- Job: gives a drive wheel's bracket a firm seat and threads under a cart's side rail.
- Rail: steel tube, 30 mm wide, 2 mm wall, part of a welded frame. Datum: its underside, on its centre line.
- Bracket: a 10 mm flange from below. Two M8 x 20 bolts come up through it, at 16 mm back and 30 mm to one side of the datum, and 16 mm forward and 30 mm to the other side.
- Room: the tyre's top is 38 mm below the rail. Flange, 8 mm bolt heads and 5 mm of air must also fit in that height.
- Load: up to 1,000 N, either way, at each bolt.
- 1,200 a year, painted with the frame.

The bolts stand outside the tube's width, so their ends can pass up beside it and the thin wall needs no thread. One straight bar joins them, lying aslant under the rail: a round-ended slot shape with 68 mm between hole centres. S235 welds to the rail, and the outline is a quick laser cut.

The height allows 15 mm of thickness; 8 mm is enough. It gives M8 a full diameter of thread, and the bolt, with 10 mm left past the flange, fills it.

From the tube's edge to the bolt is 17 mm along the pad. At 1,000 N the 24 x 8 mm section there bends at 17,000 / 256 = 66 N/mm². Both holes are tapped right through.

The part in build123d (millimetres):

```python
"""Drive pad. Lies aslant under the rail, and takes two of a wheel bracket's bolts.

The origin is the middle of its lower face, 8 below the brief's datum; z points up to the rail, and x runs from bolt to bolt.
"""

import math
from build123d import *

SIDES = (-1, 1)  # the pad's two ends
PAD_T, DRIVE_PAD_W = 8, 24
DRIVE_BOLTS = [(60, -30), (92, 30)]  # along the rail from the wheel's axle, and across it from its centre line; a straight key from below passes the wheel's brake and tyre


def holes(places, d, depth):
    """Holes that go in against each place's z."""
    with Locations(*places):
        Cylinder(d / 2, depth, align=(Align.CENTER, Align.CENTER, Align.MAX), mode=Mode.SUBTRACT)


PAD_SPAN = math.dist(*DRIVE_BOLTS)
PAD_HOLES = [(s * PAD_SPAN / 2, 0, PAD_T) for s in SIDES]

with BuildPart() as pad:
    with BuildSketch():
        SlotCenterToCenter(PAD_SPAN, DRIVE_PAD_W)
    extrude(amount=PAD_T)
    holes(PAD_HOLES, 8, PAD_T)

result = pad.part
```
